Behind the pins of a mains plug, this piece must pass a 60 N cable pull and a 0.25 Nm twist from the polyurethane jacket to a soft PVC body, with no more than 2 mm of movement and no load on the conductor joints. Depths run from the plug's mating face: a hard 21 x 12.6 mm carrier ends at 21.0 mm, three joints and their bare strands end at 25.5 mm, as do the carrier's two 1.6 x 8 mm partitions between them, and 2.4 mm cores converge from there into a 6.8 mm jacket that starts at 32.4 mm and runs out on the plug's axis. The body outside it measures 22.2 x 18 mm at 28.2 mm and 17.6 x 16.4 mm at 31.6 mm, its first flexing slot opens at 40.4 mm, PVC can't be trusted to bond to the jacket, and 200,000 are needed yearly.

Since PVC may not bond to the jacket, this piece is moulded over it in the jacket's own polymer, polyurethane, and fuses to it. It covers the jacket from 32.4 to 39.4 mm, an area of π x 6.8 x 7 = 150 mm². The pull then gives 0.4 MPa and the twist 250 / (150 x 3.4) = 0.5 MPa.

The outside does the rest by shape. It starts at 19.6 x 11.4 mm behind the carrier and tapers to 9.4 x 9.4 mm at the rear, so a pull wedges it in the body. The taper offers about 130 mm² to the PVC, or 0.5 MPa at 60 N. Its flat sides resist twisting.

The piece also encloses the joints and cores, so they are fixed before the PVC arrives. It leaves nearly 2 mm for the body at 28.2 mm and stops 1 mm short of the first slot.

The part in FreeCAD (millimetres):

```python
"""Plug inner mould. It fuses with the jacket, and its taper wedges in the body under a pull."""

import math

import FreeCAD as App
import Part
from FreeCAD import Vector

DRAFT = 1
POLE_PITCH, EARTH_OFFSET = 14, 4
POLE_Y, POLE_Z = POLE_PITCH / 2, EARTH_OFFSET / 2
PLUG_POLES = {"live": (POLE_Y, -POLE_Z), "neutral": (-POLE_Y, -POLE_Z), "earth": (0, POLE_Z)}
CABLE_D = 6.8
CORE_D, CORE_R = 2.4, 1.45  # 0.6 of insulation
CORE_ANGLES = {"live": 90, "neutral": 210, "earth": 330}  # seen at the cord's other end; the cores lie untwisted
WIRE_W, WIRE_T, WIRE_R, STRIPPED = 1.9, 0.46, 0.22, 3.5  # the strands, squeezed by a sixth in the crimp
FLANGE_X, FLANGE_T = 19.2, 0.8
TUBE_D, CRIMP_X, CRIMP_WALL, PIN_END = 2.8, 22, 0.65, 25
CARRIER_X, CARRIER_T = 17.7, 3.3
FIN_T, FIN_H, FIN_L = 1.6, 8, 4.5
PLUG_INNER = [(CARRIER_X + CARRIER_T, 19.6, 11.4, 2.4), (27, 19.4, 11.4, 2.4), (30, 16.6, 10.6, 2.2), (33.5, 11.2, 9.6, 2), (39.4, 9.4, 9.4, 2)]
ANCHOR_L, CLAMP_L = 7, 14  # the jacket lies 7 deep in the piece; its cutter runs on 14 behind
PLUG_JACKET_X = PLUG_INNER[-1][0] - ANCHOR_L
PLUG_LOOPS = {"live": [], "neutral": [], "earth": [(29, 3.2, 2.2)]}
PLUG_TWIST = 270 - CORE_ANGLES["earth"]  # in the plug, earth leaves the jacket on the side of its pin
AXIS = Vector(1, 0, 0)


def outline(x, corners):
    """Closed wire across the plug at x; each corner is (y, z, radius)."""
    points = [Vector(x, y, z) for y, z, _ in corners]
    turns = []
    for i, corner in enumerate(points):
        radius = corners[i][2]
        back = (points[i - 1] - corner).normalize()
        ahead = (points[(i + 1) % len(points)] - corner).normalize()
        inward = (back + ahead).normalize()
        half = back.getAngle(ahead) / 2
        reach = radius / math.tan(half)
        turns.append((corner + back * reach, corner + inward * (radius / math.sin(half) - radius), corner + ahead * reach))
    edges = []
    for i, (start, middle, end) in enumerate(turns):
        if corners[i][2] > 0:
            edges.append(Part.Arc(start, middle, end).toShape())
        edges.append(Part.LineSegment(end, turns[(i + 1) % len(turns)][0]).toShape())
    return Part.Wire(edges)


def rounded(x, y, z, width, height, radius):
    w, h = width / 2, height / 2
    return outline(x, [(y + u, z + v, radius) for u, v in ((-w, -h), (w, -h), (w, h), (-w, h))])


def keyed(x, width, height, bevel, radius):
    """Outline with two bevelled corners above and two round ones below; its sides lean in from the parting."""
    y, z, lean = width / 2, height / 2, math.tan(math.radians(DRAFT))
    side = [
        (y - lean * z, -z, radius),
        (y, 0, 0),
        (y - lean * (z - bevel), z - bevel, radius / 3),
        (y - bevel, z, radius / 3),
    ]
    return outline(x, [*side, *[(-u, v, r) for u, v, r in reversed(side)]])


def bridge(start, end):
    """Two tangent arcs from one place to the next, leaving and arriving along the plug."""
    middle = (start + end) / 2
    chord = middle - start
    via = start + (chord + AXIS * chord.Length) / (2 * (1 + chord.x / chord.Length))
    return [
        Part.Arc(start, via, middle).toShape(),
        Part.Arc(middle, start + end - via, end).toShape(),
    ]


def plug_core(pole):
    """A core, from behind its crimp into the cut end of the jacket."""
    start = (PIN_END + 0.5, *PLUG_POLES[pole])
    angle = math.radians(-CORE_ANGLES[pole] - PLUG_TWIST)
    end = (PLUG_JACKET_X, CORE_R * math.cos(angle), CORE_R * math.sin(angle))
    places = [Vector(*place) for place in (start, *PLUG_LOOPS[pole], end)]
    path = Part.Wire([edge for a, b in zip(places, places[1:]) for edge in bridge(a, b)])
    profile = Part.Wire(Part.makeCircle(CORE_D / 2, places[0], AXIS))
    return path.makePipeShell([profile], True, False)


part = Part.makeLoft([keyed(x, w, h, bevel, bevel) for x, w, h, bevel in PLUG_INNER], True, True)

for y in (-POLE_Y / 2, POLE_Y / 2):  # partitions between the crimps
    x, inset = CARRIER_X + CARRIER_T, FIN_L * math.tan(math.radians(DRAFT))
    root = rounded(x, y, 0, FIN_T, FIN_H, 0.5)
    tip = rounded(x + FIN_L, y, 0, FIN_T - 2 * inset, FIN_H - 2 * inset, 0.5 - inset)
    part = part.cut(Part.makeLoft([root, tip], True, True))

for pole, (y, z) in PLUG_POLES.items():
    back = FLANGE_X + FLANGE_T
    tube = Part.makeCylinder(TUBE_D / 2, CRIMP_X - back, Vector(back, y, z), AXIS)
    # As crimped: the seamless tube is pressed onto the strands from all sides.
    crimp = Part.Face(
        rounded(CRIMP_X, y, z, WIRE_W + 2 * CRIMP_WALL, WIRE_T + 2 * CRIMP_WALL, WIRE_R + CRIMP_WALL)
    ).extrude(AXIS * (PIN_END - CRIMP_X))
    wire = Part.Face(rounded(PIN_END + 0.5, y, z, WIRE_W, WIRE_T, WIRE_R)).extrude(AXIS * -STRIPPED)
    part = part.cut(tube).cut(crimp).cut(wire).cut(plug_core(pole))

cable = Part.makeCylinder(CABLE_D / 2, ANCHOR_L + CLAMP_L, Vector(PLUG_JACKET_X, 0, 0), AXIS)

result = part.cut(cable)
Part.show(result)
```
